A long guiding handle is hinged to the head of our vacuum lifter. It must hang at its lowest position without being held, swing up by 60° and stop there too. You are designing the piece between handle tube and hinge.

All sizes are from the hinge axis. The head has a slot 12.4 mm wide in an aluminium clevis, with an M8 bolt across it. The slot's flat end wall stands 13 mm away on the head's side, and runs from 18 mm below the axis to 40 above. On the other side the handle begins at 25 mm: a steel tube, 26.9 outside and 22.3 inside, to be joined for good. An operator may lean on its grip, 0.9 m out, with 50 N. Indoors, 60 a year.

The end wall can serve as both stops, so no extra pieces are needed: a flat plate with two flats does it. The lower flat meets the wall with the handle down. The upper one is its mirror image turned by 60°, and meets it with the handle raised.

Leaning gives 50 N × 0.9 m = 45 N m. The flats touch from 10 to 18 mm off the axis, so the wall takes about 45 / 0.014 = 3.2 kN. On 8 × 12 mm that is 33 MPa, which aluminium bears.

The plate is 12 mm S235, with 0.4 mm of play in the slot. A tab 18 high and 25 long goes into the tube: its diagonal of 21.6 fits the 22.3 bore, and it is welded there. At the tube's end it sees about 68 MPa.

The outline is laser-cut. The 8.2 mm pivot hole is drilled, for a round and smooth bearing on the bolt.

The model, in FreeCAD:

```python
"""Handle tongue, drawn flat: y is up, and the handle lies toward -x. About its bolt: the heel and the nose meet the end of the clevis."""

import FreeCAD as App
import Part
from FreeCAD import Vector

CLEVIS_X = -84
CLEVIS_PIN_X = -97
CLEVIS_PIN_Z = 18
HANDLE_X = 25
TONGUE_T, HANDLE_PIN_HOLE = 12, 8.2
HANDLE_RAISE = 60

reach, tab, root, flat = CLEVIS_X - CLEVIS_PIN_X, 9, 14, (10, CLEVIS_PIN_Z)
raised = App.Rotation(Vector(0, 0, 1), HANDLE_RAISE)
heel, nose = [Vector(reach, -z, 0) for z in reversed(flat)], [raised.multVec(Vector(reach, z, 0)) for z in flat]

points = [
    Vector(-HANDLE_X - 25, -tab, 0),
    Vector(-HANDLE_X, -tab, 0),
    Vector(-HANDLE_X, -root, 0),
    Vector(-10, -flat[1], 0),
    *heel,
    Vector(12, 0, 0),
    Vector(8, 9, 0),
    *nose,
    Vector(-HANDLE_X, root, 0),
    Vector(-HANDLE_X, tab, 0),
    Vector(-HANDLE_X - 25, tab, 0),
]
profile = Part.Face(Part.makePolygon(points + points[:1]))
tongue = profile.extrude(Vector(0, 0, TONGUE_T)).translated(Vector(0, 0, -TONGUE_T / 2))
tongue = tongue.cut(Part.makeCylinder(HANDLE_PIN_HOLE / 2, TONGUE_T + 2, Vector(0, 0, -TONGUE_T / 2 - 1)))

result = tongue
Part.show(result)
```
